This piece carries current from a switch's bar into a vacuum bottle, and holds the fixed contact. Heights are from the face that meets the bar.

- Bar: flat, with an M10 × 1.5 bolt reaching 18 mm in, and a 4 mm pin, 12 mm off the axis, standing 3 mm out.
- End cap: a 0.91 mm steel floor from 1 to 1.91 mm, with a 34.1 mm hole. Its inside is flat out to 45 mm diameter. The joint is brazed vacuum-tight.
- Contact: its back face is at 43.7 mm, with a socket 12 mm wide and 1.6 mm deep.
- A shield with a 33 mm hole surrounds the piece from 28 mm up; keep 6 mm clear.
- Current: 630 A, and 20 kA for 3 s.
- Forces on the contact: about 880 N towards the bar, 2000 N away from it. A side push puts 11.7 N·m on the cap.
- Brazed at about 800 °C. 30,000 a year.

Pure copper carries the current best and gives off little gas in vacuum. The furnace leaves it soft, so the thread is 20 mm long, two diameters.

The shaft is 20 mm, with 6.5 mm left to the shield. Its tightest section, round the thread, carries 630 / 236 = 2.7 A/mm². The terminal is 34 mm across and stands 1 mm proud of the cap, so the bar presses on copper and not on thin steel. About 750 mm² of face remains round the holes.

A 42 mm flange, 2.5 mm thick, backs the cap's floor almost to the end of its flat, against the side push. A 4 mm high cone leads from it into the shaft.

At the inner end, a peg of 11.9 mm centres the contact. It is 1.5 mm long in a 1.6 mm socket, so the shoulder sets the height.

Heading forms the wide end from rod without turning most of it to chips. Turning, tapping and the 4 mm pin hole follow; the terminal is silvered after brazing.

The part in build123d (millimetres):

```python
"""Fixed stem."""

from math import radians, tan
from build123d import *

LEDGE_AT = 41
CAP_H = 8.5
CAP_T = 0.91  # thin, so that the rims give as the seals cool
SEAL_T = 0.61
BRAZE_GAP = 0.1  # on the diameter
THREAD, THREAD_PITCH, MOUTH, RUN_OUT = 10, 1.5, 0.5, 2.5
FIXED_THREAD_L = 20
STEM_D, PEG_D, PEG_H, EDGE, LEAD = 20, 12, 1.5, 0.5, 0.3
TERMINAL_D, TERMINAL_OUT, FLANGE_D, FLANGE_H, CONE_H = 34, 1, 42, 2.5, 4  # the flange backs the fixed cap's floor
DOWEL_D, DOWEL_H, DOWEL_AT = 4, 3.5, 12  # for a pin in the switch's bar, which keeps the bottle from turning
GAP = 6
CONTACT_H = 5
SHIELD_T = 0.61
FLANGE_Z = TERMINAL_OUT + CAP_T
BODY_Z = TERMINAL_OUT + CAP_H + SEAL_T
LEDGE_Z = BODY_Z + LEDGE_AT
TOUCH_Z = LEDGE_Z + SHIELD_T - GAP / 2
FIXED_L = TOUCH_Z - CONTACT_H


def tapped_hole(depth):
    """The M10 terminal hole, from z = 0 upward."""
    r, core = THREAD / 2, (THREAD - THREAD_PITCH) / 2
    with BuildPart() as hole:
        with BuildSketch(Plane.XZ):
            Polygon((0, 0), (r + MOUTH, 0), (r, MOUTH), (r, depth), (core, depth), (core, depth + RUN_OUT),
                    (0, depth + RUN_OUT + core / tan(radians(59))), align=None)
        revolve(axis=Axis.Z)
    return hole.part


PEG = [((PEG_D - BRAZE_GAP) / 2 - LEAD, -PEG_H), ((PEG_D - BRAZE_GAP) / 2, LEAD - PEG_H), ((PEG_D - BRAZE_GAP) / 2, 0),
       (STEM_D / 2 - EDGE, 0), (STEM_D / 2, EDGE)]
TERMINAL = [(TERMINAL_D / 2 - EDGE, 0), (TERMINAL_D / 2, EDGE), (TERMINAL_D / 2, FLANGE_Z), (FLANGE_D / 2, FLANGE_Z),
            (FLANGE_D / 2, FLANGE_Z + FLANGE_H)]

with BuildPart() as stem:
    with BuildSketch(Plane.XZ):
        Polygon((0, 0), *TERMINAL, (STEM_D / 2, FLANGE_Z + FLANGE_H + CONE_H), *[(r, FIXED_L - z) for r, z in reversed(PEG)],
                (0, FIXED_L + PEG_H), align=None)
    revolve(axis=Axis.Z)
    add(tapped_hole(FIXED_THREAD_L), mode=Mode.SUBTRACT)
    with Locations((DOWEL_AT, 0)):
        Hole(DOWEL_D / 2, DOWEL_H)

result = stem.part
```
